Carries a microscope's focus stage along a beam. Heights count from the beam's underside, widths from the plate's middle.

- Behind: four guide blocks at ±65 mm, heights 30 and 170, each with M6 on a 35 mm square; motor coil, M4 at ±28 and ±70, height 131; read head, M3 at ±13, height 51.
- In front: the stage, M5 at ±15, heights 85 and 275; two 4 mm dowels at −15, heights 125 and 225.
- On top, at 435: a cable bracket, M5 at ±60, and an earth screw, M4 at +30, whose thread stays free of any coat. In the bottom edge: a transport strap, M6 at ±20.
- Two leads, 8 and 5 mm thick, run up behind from coil and read head. Two clamps hold them, at heights 210 and 420, each with M3 at ±13.
- End dampers are 1,742 mm apart and meet the side edges. Sensors trip 16 mm earlier; 1,500 mm must remain.
- Load: 10 kg, centred 145 mm in front. 12 a year.

Width costs travel: 1,742 − 32 − 1,500 leaves 210 mm. The plate is 200 mm wide, 435 mm high to meet the cable bracket, and 20 mm thick, in 6061.

The load's moment about the guide blocks' faces, 98 N × 165 mm = 16 N·m, puts only about 115 N on each row of blocks. The thickness is there for the threads tapped in its top and bottom edges and for a lead groove, 16 mm wide and 8 mm deep, in the back. The groove runs out at the top and still leaves 12 mm of metal.

Two windows of 67 x 80 mm take out 0.6 kg. They leave a 31 mm web for the groove. Cutting them releases stress, so the back, which lies on the guide blocks, is faced last. Screw heads for blocks, coil and read head are sunk in the front.

CAD program (FreeCAD, mm):

```python
"""Review plate, drawn lying down: x runs along the beam, y up from its underside and z out from its face. The plate's back is at z = 40, its front at 60."""

import FreeCAD as App
import Part
from FreeCAD import Vector

UP = Vector(0, 0, 1)
DOWN = Vector(0, 0, -1)
LEFT = Vector(0, 1, 0)
RIGHT = Vector(0, -1, 0)
SIDES = (-1, 1)
LEAD_IN = 0.5
# ISO 261 coarse, ISO 273 medium, ISO 4762 head
M = {3: {"pitch": 0.5, "clear": 3.4, "sink": 6.5},
     4: {"pitch": 0.7, "clear": 4.5, "sink": 8},
     5: {"pitch": 0.8, "clear": 5.5, "sink": 10},
     6: {"pitch": 1, "clear": 6.6, "sink": 11}}
GUIDE_HOLES = 35
TRACK_DEPTH = 56
COIL_HEAD = 18
COIL_L = 180
COIL_SUNK = 6
CARRIED = 40  # from the face under the rails to the plate that carries coil and read head
READER_TOP_HOLES = 13
READER_SUNK = 4
BEAM_RAIL_H = (30, 170)
BEAM_BACK = 65
BEAM_TAPE_H = 51
PLATE_T = 20
TOWER_TOP = 435
PLATE_SUNK = 7
WINDOW_R = 7
TOWER_WINDOW = (57, 373, 75, 80)  # middle from the plate's, middle height, width, height; an inset is taken off the first and the third
REVIEW_L = 200
REVIEW_BLOCKS = 65
REVIEW_HEAD_H = 60
GROOVE_W = 16
GROOVE_DEPTH = 8
CLAMP_HOLES = 13
CLAMP_H = (210, 420)
LINK_SCREWS = 60
LINK_EARTH = 30
BODY_SCREWS = [(s * 15, z) for s in SIDES for z in (25, 215)]
BODY_DOWELS, BODY_DOWEL_DEPTH = [(15, z) for z in (65, 165)], 6.5
STRAP_HOLES = 20


def bore(part, points, way, d, depth):
    """Round holes from a face that looks along way."""
    return part.cut([Part.makeCylinder(d / 2, depth, Vector(*p), way * -1) for p in points])


def seat(part, points, way, d, depth):
    """Holes of H7, with a lead-in."""
    part = bore(part, points, way, d, depth)
    return part.cut([Part.makeCone(d / 2 + LEAD_IN, d / 2, LEAD_IN, Vector(*p), way * -1) for p in points])


def tap(part, points, way, d, depth):
    """Blind tapped holes, drilled three pitches deeper than the thread."""
    part = bore(part, points, way, d, depth)
    return bore(part, points, way, tap_drill(d), depth + 3 * M[d]["pitch"])


def tap_drill(d):
    return round(d - M[d]["pitch"] + 0.001, 1 if d > 3 else 2)


def clear(part, points, way, d, depth, sunk):
    """Clearance holes for screws of size d, counterbored."""
    part = bore(part, points, way, M[d]["clear"], depth)
    return bore(part, points, way, M[d]["sink"], sunk)


def square(x, y, half_x, half_y):
    return [(x + s * half_x, y + t * half_y) for s in SIDES for t in SIDES]


def level(points, z):
    return [(x, y, z) for x, y in points]


def block_holes(centres):
    return [p for x, y in centres for p in square(x, y, GUIDE_HOLES / 2, GUIDE_HOLES / 2)]


def coil_holes(length):
    return [s * k * (length / 2 - 20) for s in SIDES for k in (0.4, 1)]


def clamp_holes():
    return [(s * CLAMP_HOLES, h) for h in CLAMP_H for s in SIDES]


PLATE_FACE = CARRIED + PLATE_T
BEAM_COIL_H = BEAM_BACK + TRACK_DEPTH + 1 + COIL_HEAD / 2
REVIEW_BLOCK_AT = [(s * REVIEW_BLOCKS, h) for s in SIDES for h in BEAM_RAIL_H]
GROOVE_FOOT = BEAM_TAPE_H - GROOVE_W / 2


def rounded_plate(x, y, w, h, r):
    """A block as thick as the plate, with its middle at x, y and rounded upright edges."""
    block = Part.makeBox(w, h, PLATE_T, Vector(x - w / 2, y - h / 2, CARRIED))
    return block.makeFillet(r, [e for e in block.Edges if e.BoundBox.ZLength > PLATE_T / 2])


def lead_groove():
    r, top = GROOVE_W / 2, TOWER_TOP + GROOVE_W
    start = GROOVE_FOOT + r
    end = Part.Arc(Vector(-r, start, CARRIED), Vector(0, GROOVE_FOOT, CARRIED), Vector(r, start, CARRIED)).toShape()
    sides = Part.makePolygon([Vector(r, start, CARRIED), Vector(r, top, CARRIED),
                              Vector(-r, top, CARRIED), Vector(-r, start, CARRIED)])
    return Part.Face(Part.Wire([end] + sides.Edges)).extrude(Vector(0, 0, GROOVE_DEPTH))


def plate_details(part):
    """Fixings for guide blocks, coil, read head, stage, cable bracket, earth screw, transport strap and lead clamps, and the lead groove in the back."""
    middle = CARRIED + PLATE_T / 2
    part = clear(part, level(block_holes(REVIEW_BLOCK_AT), PLATE_FACE), UP, 6, PLATE_T, PLATE_SUNK)
    part = clear(part, [(a, BEAM_COIL_H, PLATE_FACE) for a in coil_holes(COIL_L)], UP, 4, PLATE_T, COIL_SUNK)
    part = clear(part, [(s * READER_TOP_HOLES, BEAM_TAPE_H, PLATE_FACE) for s in SIDES], UP, 3, PLATE_T, READER_SUNK)
    part = bore(part, [(-x, REVIEW_HEAD_H + z, PLATE_FACE) for x, z in BODY_SCREWS], UP, 5, PLATE_T)
    part = seat(part, [(-x, REVIEW_HEAD_H + z, PLATE_FACE) for x, z in BODY_DOWELS], UP, 4, BODY_DOWEL_DEPTH)
    part = tap(part, [(s * LINK_SCREWS, TOWER_TOP, middle) for s in SIDES], LEFT, 5, 11)
    part = tap(part, [(LINK_EARTH, TOWER_TOP, middle)], LEFT, 4, 9)
    part = tap(part, [(s * STRAP_HOLES, 0, middle) for s in SIDES], RIGHT, 6, 14)
    part = tap(part, level(clamp_holes(), CARRIED), DOWN, 3, 8)
    return part.cut(lead_groove())


def tower_windows(inset):
    x, h, w, tall = TOWER_WINDOW
    return [rounded_plate(s * (x - inset), h, w - inset, tall, WINDOW_R) for s in SIDES]


def make_review_plate():
    plate = rounded_plate(0, TOWER_TOP / 2, REVIEW_L, TOWER_TOP, 3)
    plate = plate.cut(tower_windows(8))
    return plate_details(plate)


result = make_review_plate()
Part.show(result)
```
